We need the floor of a quadcopter's electronics bay, 4,000 a year. It ties the four arm roots together from below and carries away the heat of four speed controllers.

Take the craft's centre as datum. Eight arm legs end on the plate's inner face, each about 6.5 mm across with an M2.5 thread, at (±31.1, ±42.4) and (±42.4, ±31.1) mm. The controllers press on the inner face through a silicone sheet, one on each side, centred 28 mm out; each contact patch is 25 x 16.6 mm. A 16.9 mm square choke sits over the centre and wants air; the silicone sheet has a window there, 17.5 mm in X and 19 mm in Y.

A hard landing puts 60 N up on one foot, 126 mm outboard of the leg screws. The other frame plate is 18 mm above, so allow 420 N of outward pull at that arm. Some labs will bolt their own flight board to the bare plate: 3 mm holes on a 45 mm square, upright or turned 45°.

The plate has to be a tie and a heat sink at once, which points to aluminium. I use 6061-T6 sheet, 1.5 mm thick, laser-cut flat: every feature is a through-cut, so no forming tool is needed.

The outline is a square with hollow sides and a lobe over each arm, about 95 mm overall. Metal goes where the legs are. Eight 2.7 mm holes take the M2.5 screws.

At 420 N each of an arm's two screws bears with 210/(2.5 × 1.5) = 56 MPa. The narrowest section is beside the 12 mm wide window in each lobe. About 16.9 mm of width remains there, so the mean stress is 420/(16.9 × 1.5) = 17 MPa.

A 20 mm centre hole, lengthened by a 10 mm wide slot, opens under the choke. The silicone sheet covers the slot's ends, so the choke's air comes through the round hole alone. Eight 3 mm holes give the flight-board square in both positions. There are also two narrow slots, at x = ±16.5 mm, and eight 2.5 mm edge holes. I keep the slots inboard of the controllers' contact patches, which start 19.7 mm out. A 3 mm slot with 6 mm round ends at x = ±25 mm would run right across a patch and take about 78 of its 415 mm², 19% of that controller's contact. As it is, only one flight-board hole opens in each patch, and takes 7 mm², or 1.7%.

CAD program (CadQuery, mm):

```python
"""Small plate."""

import math
import cadquery as cq

ARM_ANGLES = (-45, -135, 135, 45)
PLATE_T = 1.5
STACK_SQUARE = 45  # flight board pattern
M25_CLEAR = 2.7
ROOT_Y, LEG_X = 8, 52
SMALL_WAIST, SMALL_FLAT, SMALL_LOBE, SMALL_LOBE_HALF, SMALL_CORNER, WAIST_R = 38, 16.5, 56, 12.4, 3.5, 10
CENTRE_D, NOTCH_D, NOTCH_Y = 20, 10, 10
SLOT_W, SLOT_X, SLOT_L = 3, 16.5, 20  # inboard of the controllers' contact patches
SQUARE_HOLE, EDGE_HOLE, EDGE_HOLE_AT = 3, 2.5, (34.4, 15)
WINDOW_AT, WINDOW_L, WINDOW_W, WINDOW_R = 41, 8.5, 12, 2


def turned(x, y, angle):
    a = math.radians(angle)
    return x * math.cos(a) - y * math.sin(a), x * math.sin(a) + y * math.cos(a)


def from_axis(edge):
    return math.hypot(edge.Center().x, edge.Center().y)


def plate_blank(waist, flat, lobe, lobe_half, corner):
    """A square with hollow sides and a lobe over each arm."""
    quarter = [(waist, -flat), (waist, flat), turned(lobe, -lobe_half, 45), turned(lobe, lobe_half, 45)]
    between = (math.hypot(waist, flat) + math.hypot(lobe, lobe_half)) / 2
    return (
        cq.Workplane("XY")
        .polyline([turned(x, y, 90 * k) for k in range(4) for x, y in quarter])
        .close()
        .extrude(PLATE_T)
        .edges("|Z")
        .filter(lambda e: from_axis(e) < between)
        .fillet(WAIST_R)
        .edges("|Z")
        .filter(lambda e: from_axis(e) > between)
        .fillet(corner)
    )


def root_holes(*radii):
    return [turned(x, side * ROOT_Y, angle) for angle in ARM_ANGLES for x in radii for side in (-1, 1)]


edge_holes = [turned(EDGE_HOLE_AT[0], side * EDGE_HOLE_AT[1], 90 * k) for k in range(4) for side in (-1, 1)]

windows = (
    cq.Workplane("XY")
    .polarArray(WINDOW_AT, 45, 360, 4)
    .box(WINDOW_L, WINDOW_W, PLATE_T, centered=(True, True, False))
    .edges("|Z")
    .fillet(WINDOW_R)
)

plate = (
    plate_blank(SMALL_WAIST, SMALL_FLAT, SMALL_LOBE, SMALL_LOBE_HALF, SMALL_CORNER)
    .faces(">Z")
    .workplane(origin=(0, 0, PLATE_T))
    .hole(CENTRE_D)
    .pushPoints([(0, 0)])
    .slot2D(2 * NOTCH_Y + NOTCH_D, NOTCH_D, 90)
    .cutThruAll()
    .pushPoints([(-SLOT_X, 0), (SLOT_X, 0)])
    .slot2D(SLOT_L, SLOT_W, 90)
    .cutThruAll()
    .polarArray(STACK_SQUARE / math.sqrt(2), 0, 360, 8)  # the flight board square, upright and on its corner
    .hole(SQUARE_HOLE)
    .pushPoints(edge_holes)
    .hole(EDGE_HOLE)
    .pushPoints(root_holes(LEG_X))
    .hole(M25_CLEAR)
    .cut(windows)
)

result = plate
```
